A 3 kg valve module stands loose on a laboratory shelf where acid may drip, and it needs a closure at its top and another at its bottom, so 80 a year. Its front is a metal plate 113 mm wide and 6 thick, with M3 threads in the middle of its upper and lower edges, 42 mm to each side of centre; a folded cover, 116 mm wide outside and rounded to 3 mm at its two rear corners, runs back to 125 mm behind the plate's front. The module rests on four rubber feet, 12 mm across, whose barbed stems are 3 mm long and fit a 4 mm hole. Valves overhang the front, so it must resist tipping forward.

Top and bottom meet the same front plate and the same cover, so one design serves both ends: one program and one item in stock. It is 6 mm polypropylene sheet, milled from its underside, and the acid doesn't harm it.

The outline follows the cover, 116 × 125 mm with 3 mm rear corners. The front corners stay square, where they meet the flat front. Two 3.4 mm holes, 3 mm behind the front edge, lead screws into the middle of the front plate.

The feet go close to the corners, the front ones just clear of the screw heads. They stand 50 mm to each side and 10 mm from front and rear, which leaves 2 mm of plate beside each disc and 4 before it. Their holes are blind, 3.5 mm deep, so nothing can drip through. On the upper plate they face inward, unused and out of sight.

CAD program (FreeCAD, mm):

```python
"""Stack plate."""

import FreeCAD as App
import Part
from FreeCAD import Vector

CLEAR = {3: 3.4, 4: 4.5, 5: 5.5, 6: 6.6}  # ISO 273 medium
FOOT_H, FOOT_STEM, FACE_T = 3, 4, 6
STACK_Y = -30
STACK_LEFT = -300
STACK_RIGHT = -184
STACK_REAR = 95
STACK_PLATE_T = 6
STACK_SCREWS = (-42, 42)
STACK_W = STACK_RIGHT - STACK_LEFT
STACK_FEET = [(u, v) for u in (-50, 50) for v in (10, 115)]
DOWN = Vector(0, 0, -1)


def level(points, z):
    return [(x, y, z) for x, y in points]


def holes(points, way, d, depth):
    """Holes in a face that looks that way."""
    return [Part.makeCylinder(d / 2, depth, Vector(*p), way * -1) for p in points]


depth = STACK_REAR - STACK_Y
part = Part.makeBox(STACK_W, depth, STACK_PLATE_T, Vector(-STACK_W / 2, 0, 0))
rear_corners = [
    e for e in part.Edges
    if e.BoundBox.ZLength > STACK_PLATE_T / 2 and e.CenterOfMass.y > depth / 2
]
part = part.makeFillet(3, rear_corners)
part = part.cut(holes([(u, FACE_T / 2, 0) for u in STACK_SCREWS], DOWN, CLEAR[3], STACK_PLATE_T))
part = part.cut(holes(level(STACK_FEET, 0), DOWN, FOOT_STEM, FOOT_H + 0.5))

result = part
Part.show(result)
```
